A rotor with glued magnets can't be drilled in its core, so it needs metal elsewhere that can be taken away to balance it, at both ends.

The shaft is 12.95 mm across there. In front, a 15 mm collar stands 4 mm from the core's end face; behind, the shaft is free. The core ends flush with six magnets, whose outer faces lie on a 28.4 mm circle, and the part should stop the magnets from creeping along the shaft. The stator's bore round it is 30 mm, and the whole rotor must pass through that at assembly.

It turns at 3000 rpm, between 5 and about 120 °C. The magnets' field must not be shorted at their ends. 16,000 a year, two in each motor.

Steel would short the magnets at their ends, so the ring is aluminium, 6061-T6, turned and bored from bar and parted off.

It is 4 mm thick, which fills the space between collar and core, and the same ring serves at the rear. At 28 mm outside it covers nearly the whole end of each magnet, yet stays inside their 28.4 mm circle and 1 mm off the stator's bore all round. That also puts the metal to be drilled away as far out as it can be, where each hole counts most.

The bore is 13 mm, with 0.05 mm on the diameter for epoxy. Cured at 120 °C, the ring shrinks more than the steel shaft as it cools, and so presses on its bond instead of pulling away. Edges are chamfered 0.3 mm.

CAD program (CadQuery, mm):

```python
"""Balance ring."""

import cadquery as cq

CORE_HOLE = 13
RING_D, RING_THICK, RING_EDGE = 28, 4, 0.3

result = (
    cq.Workplane("XY")
    .circle(RING_D / 2)
    .circle(CORE_HOLE / 2)
    .extrude(RING_THICK)
    .edges("%CIRCLE")
    .chamfer(RING_EDGE)
)
```
